- Gives a column of a gantry frame a firm seat for the end of a cross tie.
- Column: mild steel square tube, 150 mm, wall 6, corner radius 12. The seat is centred across its inner face, with its middle 1370 mm above the floor.
- Tie: ends in a plate 120 wide, 160 tall and 12 thick, with four 11 mm holes at 66 x 124 mm (across x up), centred on the seat. M10 x 25 screws on 2 mm washers come through it.
- The tie must come off again without harm to the column.
- Load when the carriage hits its crosswise stops: about 5 kN along the tie and 0.8 kN m of bending in the upright plane.
- Indoors, in foundry dust.
- 160 a year.

The column's 6 mm wall would give an M10 screw only four turns of thread, so the pad has to supply the thread. Bending puts 0.8 kN m / 0.124 m = 6.5 kN on one pair of screws. With a quarter of the 5 kN pull, the worst screw sees about 4.5 kN.

I make the pad 12 mm thick. The screws reach 25 - 2 - 12 = 11 mm into it, about seven turns, and stop 1 mm short of the column.

The outline matches the tie's plate at 120 x 160 mm. The tube's flat is 150 - 2 x 12 = 126 mm wide, so the pad lies wholly on it. S235 is laser-cut, tapped in a jig and welded to the column. Tacking it while it is screwed to the tie lines up the holes. The corners are rounded at 5 mm, and the pad is painted with the column.

CAD program (FreeCAD, mm):

```python
"""Tie pad, drawn lying flat: the face welded to the column is on z = 0, and y runs along the column's height."""

import FreeCAD as App
import Part
from FreeCAD import Vector

END_T = 12  # end plates of braces and ties; the tapped pads under them are as thick
TIE_PLATE = (120, 160)
TIE_BOLTS = (66, 124)


def row(count, pitch, middle=0):
    return [middle + (i - (count - 1) / 2) * pitch for i in range(count)]


def pair(pitch, middle=0):
    return row(2, pitch, middle)


def drilled(shape, points, d, depth):
    """Holes in the top face."""
    return shape.cut([Part.makeCylinder(d / 2, depth, p - Vector(0, 0, depth)) for p in points])


def make_tie_pad():
    """The tapped pad under an end plate. The pads are tacked in the erected frame, screwed to their braces and ties."""
    width, height = TIE_PLATE
    p = Part.makeBox(width, height, END_T, Vector(-width / 2, -height / 2, 0))
    upright = [e for e in p.Edges if abs(e.CenterOfMass.z - END_T / 2) < 1e-6]
    p = p.makeFillet(5, upright)
    bolts = [Vector(x, y, END_T) for x in pair(TIE_BOLTS[0]) for y in pair(TIE_BOLTS[1])]
    return drilled(p, bolts, 10, END_T)


result = make_tie_pad()
Part.show(result)
```
